Datum: the clamp face on a diaphragm; heights in mm.
- Houses a regulator's setting spring; clamps the diaphragm.
- Body: 56.1 register, up to 5.85. A 3 x 8 dowel at 4.15, from 21.7 to 29.7 off the axis, stops rotation.
- Cap nut: bears from 52 diameter outward at 6.85 with 24 kN; 39.4 bore, top at 11.35.
- Diaphragm: arch ends at 49 diameter, 1.1 high.
- Plate: 33.8 diameter, top at 6.85; must stop after rising 0.3.
- Spring and button: up to 29.6 diameter, to 46.85.
- Stem: M10 x 1, with a 13 collar that stops at 51.35; 1,100 N upward.
- Knob: its insert must land at 60.85. Its skirt, at least 39.6 inside, comes down to 30.85; snap hooks reach 57.3.
- The inside needs an open vent.
- Indoors; 4,000 a year.

The bonnet is a housing, a clamp and a nut for a steel screw. Brass runs well on steel and cuts quickly, so it is turned from C360 bar and nickel-plated.

The 56 mm flange fits the register with 0.05 mm a side and is 6.85 mm thick, so the cap nut presses almost straight over the diaphragm's rim. A 48 mm bore, its edge rounded by 0.5 mm, gives the arch room and a soft edge to flex on.

Above it a 34 mm bore guides the plate and ends at 7.15, the 0.3 mm stop. The spring room is 30 mm wide, with walls of 4.5 mm. The stem's thread is 9.5 mm long, partly in an 18 mm boss whose top stops the knob.

The outside is 39 mm, to pass the cap nut and the knob's skirt. A 10 mm vent centred at 24.85 lies between cap nut and skirt, and stays open at every setting. Clamp face, bores and thread are cut in one chucking.

The model, in FreeCAD:

```python
"""Bonnet. The face that clamps the diaphragm lies at z = 0."""

import FreeCAD as App
import Part
from FreeCAD import Vector

SEAL_Z = 47
RISE = 0.3
FOIL = 0.15
CLAMP_BORE = 48
BONNET_D = 39
BONNET_FLANGE_D, BONNET_FLANGE_Z = 56, 54
DOWEL_D = 3
DOWEL_X = 21.7
DOWEL_Z = 51.3
DOME_Z, CYLINDER_D, SPRING_ROOM_D, CEILING_Z = 49, 34, 30, 98.5
SHOULDER_Z, BOSS_D, BOSS_Z = 102, 18, 108
VENT_D = 10
VENT_Z = 72
PLATE_Z = 54
STEM_THREAD = 10
BONNET_Z = SEAL_Z + FOIL


def rod(d, low, high):
    return Part.makeCylinder(d / 2, high - low, Vector(0, 0, low))


def rims(piece, *places):
    """The round edges at each (diameter, height)."""
    circles = [e for e in piece.Edges if isinstance(e.Curve, Part.Circle)]
    return [e for e in circles
            if any(abs(e.Curve.Radius - d / 2) + (e.Curve.Center - Vector(0, 0, z)).Length < 0.001 for d, z in places)]


flange, shoulder, top = BONNET_FLANGE_Z - BONNET_Z, SHOULDER_Z - BONNET_Z, BOSS_Z - BONNET_Z
bonnet = rod(BONNET_FLANGE_D, 0, flange).multiFuse([
    rod(BONNET_D, flange, shoulder),
    rod(BOSS_D, shoulder, top),
]).removeSplitter()
for d, roof in (CLAMP_BORE, DOME_Z), (CYLINDER_D, PLATE_Z + RISE), (SPRING_ROOM_D, CEILING_Z), (STEM_THREAD, BOSS_Z):
    bonnet = bonnet.cut(rod(d, 0, roof - BONNET_Z))
bonnet = bonnet.makeChamfer(1, rims(bonnet, (BONNET_D, shoulder)))
bonnet = bonnet.makeChamfer(0.5, rims(bonnet, (BONNET_FLANGE_D, 0), (BONNET_FLANGE_D, flange), (BOSS_D, top), (CYLINDER_D, DOME_Z - BONNET_Z)))
bonnet = bonnet.makeFillet(0.5, rims(bonnet, (CLAMP_BORE, 0), (BONNET_D, flange)))
for d, z, start in (VENT_D, VENT_Z, 0), (DOWEL_D, DOWEL_Z, DOWEL_X - 1):
    bonnet = bonnet.cut(Part.makeCylinder(d / 2, BONNET_D - start, Vector(start, 0, z - BONNET_Z), Vector(1, 0, 0)))

result = bonnet
Part.show(result)
```
